The palm closes a hand riveter through this grip, with up to 400 N. Measure up from the lower end of the steel handle and out from its rear face.

The handle is a channel, 18.5 mm wide and 13.5 mm deep, open to the front, rear corners 5 mm in radius. It bows to the rear: two straights, each 6 degrees off, meet 52 mm up in a 220 mm radius. The straights end 96 mm up. The front edges have notches 0.9 mm deep at 4, 9 and 14 mm.

A latch holds the tool shut: a loop of 1.8 mm wire, 22.7 mm wide inside, that swings over the handle's end. Its cross bar comes to rest 6 mm up, with its inner side 2.1 mm out, pulled against the grip with 8 N. It mustn't slip off downwards. With the handles squeezed fully shut, it passes anything up to 7 mm out.

The hand mustn't slide up towards the pivot. 100,000 a year.

The bowed handle decides the material: the grip has to come off a bowed core in the mould and go on round the same bow. TPE, stripped warm, does both. The inside is 0.3 mm tight on each face and sinks into the notches, which holds it without glue.

The latch limits the outside. At 22 mm wide the grip passes through the 22.7 mm loop, and about 2 mm of wall on the back puts the surface right under the bar. Just below the bar's place I add a nub, 18 mm wide and about 3 mm high, that keeps it from slipping off the end. Its crest is about 5 mm from the steel, so the loop still clears it when the handles are squeezed.

At the upper mouth a blunt stop stands 6 mm proud on the back, ahead of the palm. Between it and the nub about 70 mm are free. Most palms are broader, 75 to 95 mm, so the heel of the hand lies on the nub: squeeze a sample with 400 N before the mould is cut. The end wall is 2.5 mm thick, to cover the steel's edge.

CAD program (CadQuery, mm):

```python
"""Lever grip. The origin is the lever's pivot, with z up and y to the rear: the steel handle's lower end is at z = -222.5, its rear face there at y = 12.1."""

from math import radians, sin, tan
import cadquery as cq

GRIP_END_WALL = 2.5  # the grip is pushed home on the handle's end
LEVER_HANDLE_W = 18.5
LEVER_BACK = 13
LEVER_CORNER = 5
LEVER_D = 13.5
LEVER_GRIP_END = -225
LEVER_END = LEVER_GRIP_END + GRIP_END_WALL
KNEE_Z, BOW_Z, BOW_R, BOW_OUT, BOW_IN = -126, -170, 220, 6, 6  # the handle bows out from the knee, then in again
SQUEEZE, DRAFT, GRIP_EDGE, MOUTH_EDGE = 0.3, 1.5, 2, 0.8
LEVER_GRIP_W, LEVER_GRIP_WALL, LEVER_GRIP_TOP = 22, 1.8, (-131, -126)
NUB_W, NUB_H, NUB_Z = 18, 3, -222
SEAM_W, SEAM_H = 1.2, 0.15  # the mould's seam down the lever grip's front
HAND_STOP_H, HAND_STOP_L, HAND_STOP_Z = 6, 16, -136  # at the grip's mouth, ahead of the palm


def outline(corners):
    """A face through corners (u, v), or (u, v, radius) where they are rounded."""
    face = cq.Sketch().polygon([c[:2] for c in corners + corners[:1]])
    for u, v, radius in (c for c in corners if len(c) == 3):
        face = face.reset().vertices(cq.selectors.NearestToPointSelector((u, v, 0))).fillet(radius)
    return face.reset()


def mirrored(side):
    """The corners of one side, then those of the other."""
    return side + [(-c[0], *c[1:]) for c in reversed(side)]


def bow(z, inset=0):
    """The point at z on the two straights of the lever handle's back, or inset in front of them."""
    return LEVER_BACK - inset + (KNEE_Z - max(z, BOW_Z)) * tan(radians(BOW_OUT)) - max(BOW_Z - z, 0) * tan(radians(BOW_IN)), z


def drafted(side, width, edge):
    """A side outline in y and z, drawn out to both sides of the parting, with round edges."""
    return (
        cq.Workplane("YZ")
        .placeSketch(side)
        .extrude(width / 2, taper=DRAFT)
        .faces(">X")
        .edges()
        .fillet(edge)
        .mirror("YZ", union=True)
    )


def stop(width, length, height):
    """The blunt pyramid that stops the hand; its foot flares into the grip."""
    sections = [
        cq.Sketch().rect(w, l).vertices().fillet(radius).reset().moved(cq.Location((0, 0, z))).wires().val()
        for z, w, l, radius in ((0, width, length, 3.5), (0.25 * height, 0.75 * width, 0.7 * length, 3.2), (height, 5, 5, 2.4))
    ]
    return cq.Workplane(obj=cq.Solid.makeLoft(sections)).faces(">Z").edges().fillet(2)


def handle_section(width, depth, corner):
    """The room in a grip, a little tighter than the channel: v runs from the web's outside to the walls' edges."""
    return outline(mirrored([(width / 2 - SQUEEZE, SQUEEZE, corner), (width / 2 - SQUEEZE, depth - SQUEEZE)]))


def bowed(section, low, high):
    """A section, with v from the lever's back forward, swept along the handle's bow."""
    reach = BOW_R * sin(radians((BOW_OUT + BOW_IN) / 2))  # the bend's half height
    path = (
        cq.Workplane("YZ")
        .moveTo(*bow(low))
        .lineTo(*bow(BOW_Z - reach))
        .tangentArcPoint(bow(BOW_Z + reach), relative=False)
        .lineTo(*bow(high))
        .wire()
    )
    start = cq.Plane(origin=(0, *bow(low)), xDir=(1, 0, 0), normal=(0, -tan(radians(BOW_IN)), -1))
    return cq.Workplane(start).placeSketch(section).sweep(path)


def lever_grip_outside():
    half, back, front = LEVER_GRIP_W / 2, -LEVER_GRIP_WALL, LEVER_D + LEVER_GRIP_WALL
    lean = half * tan(radians(DRAFT))
    section = outline([(0, back - lean, 20), (half, back, LEVER_CORNER), (half, front, GRIP_EDGE + 0.5), (0, front + lean, 20), (-half, front, GRIP_EDGE + 0.5), (-half, back, LEVER_CORNER)])
    mouth = cq.Plane(origin=(0, back, LEVER_GRIP_TOP[0]), xDir=(1, 0, 0), normal=(0, LEVER_GRIP_TOP[0] - LEVER_GRIP_TOP[1], front - back))
    seam = [(SEAM_W, front + lean - SEAM_H), (0, front + lean + SEAM_H), (-SEAM_W, front + lean - SEAM_H)]
    y = bow(NUB_Z, -LEVER_GRIP_WALL)[0]
    nub = [(y - 7, NUB_Z + 7), (y - 1, NUB_Z + 7), (y + NUB_H + 1, NUB_Z + 0.5, 3), (y + NUB_H - 1, NUB_Z - 5, 3), (y - 7, NUB_Z - 2)]
    hand_stop = (
        stop(14, HAND_STOP_L, HAND_STOP_H + 1)
        .rotate((0, 0, 0), (1, 0, 0), BOW_OUT - 90)
        .translate((0, *bow(HAND_STOP_Z, 1 - LEVER_GRIP_WALL)))
    )
    return (
        bowed(section, LEVER_GRIP_END, LEVER_GRIP_TOP[1] + 5)
        .faces("<Z")
        .edges()
        .fillet(GRIP_EDGE + 0.3)
        .cut(cq.Workplane(mouth).rect(100, 100).extrude(20))
        .faces(">Z")
        .edges()
        .fillet(MOUTH_EDGE)
        .union(bowed(outline(seam), LEVER_END, LEVER_GRIP_TOP[0]))
        .union(drafted(outline(nub), NUB_W, 2.5))
        .union(hand_stop)
    )


def lever_grip_core():
    return bowed(handle_section(LEVER_HANDLE_W, LEVER_D, LEVER_CORNER), LEVER_GRIP_END + GRIP_END_WALL, LEVER_GRIP_TOP[1] + 5)


result = lever_grip_outside().cut(lever_grip_core())
```
